- Closes the rear of a servo motor, carries the rear bearing and is the base for the encoder. z from the motor's mounting face, rearward.
- Frame: end face at z = 140, bore 163 and at least 7 deep, O-ring joint, four M8 screws on a 182 circle at 30° and every 90°. Outline: a 175 circle with four arms 110 wide, 180 across.
- Bearing: 62 outside, z = 124 to 140. It must slide as the shaft grows but not creep round; it carries 1,360 N. A wave washer, 61 x 53, needs 2 mm behind it.
- Encoder: seat at z = 145, 52 pilot, four M4 on a 79 circle at 45°.
- Encoder cover: gasket on the same face, within 70 mm of the axis; four M4 on a 114 circle at 45°.
- IP67; 12,000 a year.

The encoder must run true to the bearing, and the bearing to the frame. I die cast the bracket in A380 and turn spigot, bearing seat and encoder register in one chucking.

The bearing's hub reaches in to z = 123.5, so the whole outer ring is held. The O-ring's groove takes 2.65 of the seat's 16 mm, so the load is 1360/(62 × 13.35) = 1.6 MPa, which is still low. A groove in the seat takes an O-ring, which grips the ring against creep yet lets it slide. The washer's floor is at z = 142, and the metal left behind it forms the 52 register.

The plate between hub and spigot is 4 mm thick, stiffened by eight ribs. Four of them run through the M4 bosses. These bosses reach in to z = 134, so the tapped holes stay blind and let no water through.

Encoder and cover share a raised land 142 across, 0.4 above the rim, so one cut faces both.

The part in build123d (millimetres):

```python
"""Rear bracket."""

import functools
import math
from build123d import *

STOCK = 0.5  # on die-cast faces that are machined
DRAFT, CORE_DRAFT = 1.5, 3
LEAD_IN = 0.5
REGISTER_PLAY = 0.01
PITCH = {3: 0.5, 4: 0.7, 5: 0.8, 8: 1.25, 12: 1.75}
TAP_DRILL = {3: 2.5, 4: 3.3, 5: 4.2, 8: 6.8, 12: 10.2}
CLEAR = {3: 3.4, 4: 4.5, 5: 5.5, 8: 9}
GLAND_W = 2.65
GLAND_DEPTH = 1.6
GLAND_FROM = 2
FLANGE = 180
BOLT_PCD = 182
BOLT_ANGLE = 30
SPIGOT_L, SPIGOT_WALL = 7, 4
REAR_BEARING, REAR_BEARING_Z = (30, 62, 16), 124  # 6206
WAVE_GAP = 2
WAVE_Z = REAR_BEARING_Z + REAR_BEARING[2]
CREEP_RING_Z = REAR_BEARING_Z + 3.5  # an O-ring in the seat keeps the floating outer ring from creeping round
FRAME_END, ARM_W, BARREL_D = 140, 110, 175
GROOVE_AT, GROOVE_W, GROOVE_DEPTH = 31, 4, 7
FLUTE_PITCH, FLUTE_W, FLUTE_DEPTH = 1.5, 0.9, 0.5
LAND_FLUTES, LAND_FLUTE_AT = 10, 35
FLANK_FLUTES, FLANK_FLUTE_AT = 13, 70
REAR_REGISTER = 163
REAR_END = 145
REAR_PAD = 2.5
REAR_PAD_W = 24
REAR_BOLT_BOSS = 16
REAR_BOLT_SEAT = 151
REAR_LAND_D, REAR_LAND = 142, 0.4
REAR_HUB_D, REAR_RIB, REAR_BOSS_D, REAR_BOSS_END, REAR_THREAD = 73, 3.5, 9, 134, 7.2
COVER_PCD = 114
HOUSING_PCD = 79
HOUSING_PILOT = 52


def tan(degrees):
    return math.tan(math.radians(degrees))


def polar(r, degrees):
    return r * math.cos(math.radians(degrees)), r * math.sin(math.radians(degrees))


def ring_of(pcd, count, first):
    return [polar(pcd / 2, first + 360 * k / count) for k in range(count)]


BOLT_HOLES = ring_of(BOLT_PCD, 4, BOLT_ANGLE)
COVER_HOLES = ring_of(COVER_PCD, 4, 45)
HOUSING_HOLES = ring_of(HOUSING_PCD, 4, 45)


def outline(points, plane=Plane.XZ):
    """A closed sketch through points, rounded where a point has a radius."""
    with BuildSketch(plane) as sketch:
        Polygon(*[p[:2] for p in points], align=None)
        for p in points:
            if len(p) > 2:
                fillet(sketch.vertices().sort_by_distance((*p[:2], 0))[0], p[2])
    return sketch.sketch


def inside(profile):
    """All that lies between a bored profile and the axis."""
    return outline([(0, profile[0][1]), *profile, (0, profile[-1][1])])


def outside(profile, r=FLANGE):
    """All that lies round a turned profile."""
    return outline([(r, profile[0][1]), *profile, (r, profile[-1][1])])


def drill_depth(size, thread):
    return thread + 2 * PITCH[size]


def tapped(size, thread):
    """A blind tapped hole, down from z = 0, with its drill's point."""
    r, deep = TAP_DRILL[size] / 2, drill_depth(size, thread)
    with BuildPart() as hole:
        revolve(outline([(0, 0), (size / 2, 0), (size / 2, -thread), (r, -thread), (r, -deep), (0, -deep - r / tan(59))]), Axis.Z)
    return hole.part


def discs(places, d, z):
    with BuildSketch(Plane.XY.offset(z)) as sketch:
        with Locations(*places):
            Circle(d / 2)
    return sketch.sketch


def spigot(register, z, way):
    """A bracket's spigot from its tip to the face z; way is +1 if it points to the rear."""
    r, tip = (register - REGISTER_PLAY) / 2, z + way * SPIGOT_L
    return [(r - 2 * LEAD_IN, tip + way * LEAD_IN), (r, tip - way * LEAD_IN), (r, z)]


def gland(register, z, way):
    """The O-ring groove in that spigot: its root radius and the z of its middle."""
    return register / 2 - GLAND_DEPTH, z + way * (GLAND_FROM + GLAND_W / 2)


def groove(r, z, width, to):
    return outline([(r, z - width / 2), (to, z - width / 2), (to, z + width / 2), (r, z + width / 2)])


def cross_section(grooved):
    """The frame's outside: four arms round a barrel."""
    with BuildSketch() as section:
        with PolarLocations(0, 2, angular_range=180):
            RectangleRounded(FLANGE, ARM_W, 1)
        Circle(BARREL_D / 2)
        if grooved:
            flutes = [Location((side * (LAND_FLUTE_AT + k * FLUTE_PITCH), FLANGE / 2)) for side in (1, -1) for k in range(LAND_FLUTES)]
            flutes += [Location((side * ARM_W / 2, FLANK_FLUTE_AT + k * FLUTE_PITCH), -90 * side) for side in (1, -1) for k in range(FLANK_FLUTES)]
            with PolarLocations(0, 4):
                with Locations((GROOVE_AT, FLANGE / 2), (-GROOVE_AT, FLANGE / 2)):
                    RectangleRounded(GROOVE_W, 2 * GROOVE_DEPTH, 1, mode=Mode.SUBTRACT)
                with Locations(*flutes):
                    Polygon((0, -FLUTE_DEPTH), (FLUTE_W, FLUTE_DEPTH), (-FLUTE_W, FLUTE_DEPTH), align=None, mode=Mode.SUBTRACT)
    return section.sketch


REAR_HUB_END = REAR_BEARING_Z - LEAD_IN
REAR_SEAT = [(REAR_BEARING[1] / 2 + 2 * LEAD_IN, REAR_HUB_END - LEAD_IN), (REAR_BEARING[1] / 2, REAR_HUB_END + LEAD_IN), (REAR_BEARING[1] / 2, WAVE_Z + WAVE_GAP),
             (HOUSING_PILOT / 2, WAVE_Z + WAVE_GAP), (HOUSING_PILOT / 2, REAR_END + 1)]
CREEP_RING_R = REAR_BEARING[1] / 2 + GLAND_DEPTH


@functools.cache
def rear_bracket_casting():
    face, back, tip, hub_end = FRAME_END - STOCK, REAR_END + STOCK, FRAME_END - SPIGOT_L, REAR_HUB_END - STOCK
    rim_end = REAR_END - REAR_LAND
    ring_in, ring_out, hub = REAR_REGISTER / 2 - SPIGOT_WALL, REAR_REGISTER / 2 + STOCK, REAR_HUB_D / 2
    seat, bore, floor, plate = REAR_BEARING[1] / 2 - STOCK, HOUSING_PILOT / 2 - STOCK, WAVE_Z + WAVE_GAP - STOCK, FRAME_END + 1
    with BuildPart() as casting:
        extrude(cross_section(False).moved(Pos(0, 0, face)), amount=rim_end - face, taper=DRAFT)
        extrude(discs([(0, 0)], REAR_LAND_D, rim_end), amount=back - rim_end, taper=30)
        # a pad and a cored boss for each bolt
        with BuildSketch(Plane.XY.offset(rim_end)):
            with PolarLocations(0, 4):
                with Locations((FLANGE / 2 - 0.2, ARM_W / 2 - 0.2)):
                    RectangleRounded(REAR_PAD_W - 4, REAR_PAD_W, 1.2, align=(Align.MAX, Align.MAX))
        extrude(amount=REAR_END + REAR_PAD - rim_end, taper=CORE_DRAFT)
        extrude(discs(BOLT_HOLES, REAR_BOLT_BOSS, REAR_END + REAR_PAD), amount=REAR_BOLT_SEAT + STOCK - REAR_END - REAR_PAD, taper=CORE_DRAFT)
        extrude(discs(BOLT_HOLES, CLEAR[8] - STOCK, REAR_BOLT_SEAT + STOCK), amount=face - REAR_BOLT_SEAT - STOCK, taper=CORE_DRAFT, mode=Mode.SUBTRACT)
        revolve(inside([(ring_out, tip), (ring_out + 0.3, face)]), Axis.Z)
        revolve(inside([(hub - 0.4, hub_end), (hub, tip)]), Axis.Z)
        revolve(outline([(hub, tip), (hub + 0.4, plate, 2), (ring_in - 0.5, plate, 2), (ring_in, tip)]), Axis.Z, mode=Mode.SUBTRACT)
        # ribs through the bosses for the encoder and its cover
        with BuildSketch(Plane.XY.offset(plate)):
            with PolarLocations((hub + ring_in) / 2, 8):
                Rectangle(ring_in - hub + 4, REAR_RIB)
        extrude(amount=REAR_BOSS_END + 1.5 - plate, taper=CORE_DRAFT)
        extrude(discs(HOUSING_HOLES + COVER_HOLES, REAR_BOSS_D, plate), amount=REAR_BOSS_END - plate, taper=CORE_DRAFT)
        revolve(inside([(seat + 0.1, hub_end), (seat - 0.7, floor, 0.8), (bore, floor), (bore - 0.3, back)]), Axis.Z, mode=Mode.SUBTRACT)
    return casting.part


with BuildPart() as bracket:
    add(rear_bracket_casting())
    split(bisect_by=Plane.XY.offset(REAR_HUB_END), keep=Keep.TOP)
    split(bisect_by=Plane.XY.offset(REAR_BOLT_SEAT), keep=Keep.BOTTOM)
    extrude(discs([(0, 0)], REAR_LAND_D + 2, REAR_END), amount=2 * STOCK, mode=Mode.SUBTRACT)
    for turned in (outside(spigot(REAR_REGISTER, FRAME_END, -1)), inside(REAR_SEAT), groove(*gland(REAR_REGISTER, FRAME_END, -1), GLAND_W, FLANGE),
                   groove(0, CREEP_RING_Z, GLAND_W, CREEP_RING_R)):
        revolve(turned, Axis.Z, mode=Mode.SUBTRACT)
    with Locations(*BOLT_HOLES):
        Hole(CLEAR[8] / 2, FLANGE)
    with Locations(*[(x, y, REAR_END) for x, y in HOUSING_HOLES + COVER_HOLES]):
        add(tapped(4, REAR_THREAD), mode=Mode.SUBTRACT)

result = bracket.part
```
